Design a fixed pin for a small acetal gear that turns at 230 rpm between two ABS walls. It goes in from outside by hand, without tools or loose fasteners, and must stay in for the life of a toy robot.

From the outer wall's outside face, going in:

- 0 to 2.0 mm: outer wall, hole 2.95 mm
- 2.0 to 15.3 mm: the gear's room; its bore is 3.0 mm
- 15.3 to 16.3 mm: inner wall, hole 2.95 mm
- 16.3 to 18.8 mm: inner wall, hole 2.3 mm
- beyond 18.8 mm: 3 mm of free room

Up to 1 mm may stand proud outside. In a jam the gear pushes sideways with 34 N, spread along its bore. Greased, dry indoor use. Quantity: 40,000 a year.

A snap-in pin needs a material that bends and springs back, and that runs well against acetal. PA6 does both.

The 2.9 mm body runs from 0.5 mm outside the wall to a shoulder that stops on the step at 16.3 mm. With the 34 N spread over 13.3 mm, bending is 34 x 13.3 / 8 = 57 N mm, or 24 MPa.

A 2.25 mm neck passes the small hole. Two barbs behind it span 2.9 mm and spring out 0.1 mm beyond the wall. A slit 0.8 mm wide and 6.5 mm deep splits the tip. Each leg bends 0.3 mm at the barb's back on the way through, so 0.2 mm of the slit is left there. The tips, 1.5 mm further on, would swing in by about 0.3 x (1 + 1.5 x 1.5 / 5) = 0.44 mm each, more than half the slit, so they meet just before the barbs are fully in. The legs then bow by the last few hundredths of a millimetre, which takes a firmer push. The strain is about 1.5 x 1.05 x 0.3 / 5² = 2 %.

The mould parts along the pin's axis, with slit and barbs lying in its opening direction. The running surface then needs no draft and the tip no side core.

CAD program (CadQuery, mm):

```python
"""Idler pin. Along -y, from its outer end, which stands 0.5 outside the outer wall.
IDLER_PIN_TO, IDLER_SHOULDER, INNER_X and IDLER_CATCH are measured outward from the robot's middle plane; the outer wall's outside face lies at 35.0. It goes in from outside until its shoulder seats and the split tip snaps out behind the inner wall."""

import cadquery as cq

WALL = 2.0
LEAD_IN = 0.3
SLIP = 0.05  # play of a fixed pin in the walls that it only passes
IDLER_PIN_D = 2.9  # its end shows in the side wall
IDLER_PIN_TO = 35.5
IDLER_SHOULDER = 18.7  # the pin stops here in the inner wall
IDLER_SEAT_D = 2.3  # the hole that its split tip snaps through
IDLER_BARB = (1.0, 1.5)  # width and length; the two barbs span the pin's diameter
IDLER_SLIT = (0.8, 6.5)  # width and depth; each leg bends by 0.3, a strain of 2 %
INNER_X = 17.2  # middle of the inner wall where it is 2 mm thick; at the pin it is thicker toward the gear
IDLER_CATCH = INNER_X - WALL / 2 - 2 * SLIP  # where the idler pin's barbs spring out

r, neck, (barb_w, barb_l) = IDLER_PIN_D / 2, (IDLER_SEAT_D - SLIP) / 2, IDLER_BARB
shoulder, catch = IDLER_PIN_TO - IDLER_SHOULDER, IDLER_PIN_TO - IDLER_CATCH
tip = catch + barb_l

pin = (
    cq.Workplane("XY")
    .polyline([(0, 0), (0, -tip), (neck - LEAD_IN, -tip), (r, -catch), (neck, -catch), (neck, -shoulder), (r, -shoulder), (r, -LEAD_IN), (r - LEAD_IN, 0)])
    .close()
    .revolve(360, (0, 0, 0), (0, 1, 0))
)

barb_plane = cq.Workplane("XZ", origin=(0, -catch, 0))
barbs = barb_plane.rect(2 * IDLER_PIN_D, barb_w).extrude(barb_l)
around_barbs = barb_plane.circle(IDLER_PIN_D).circle(neck).extrude(barb_l).cut(barbs)

slit = (
    cq.Workplane("XY")
    .center(0, -tip)
    .slot2D(2 * IDLER_SLIT[1], IDLER_SLIT[0], 90)
    .extrude(IDLER_PIN_D, both=True)
)

result = pin.cut(around_barbs).cut(slit)
```
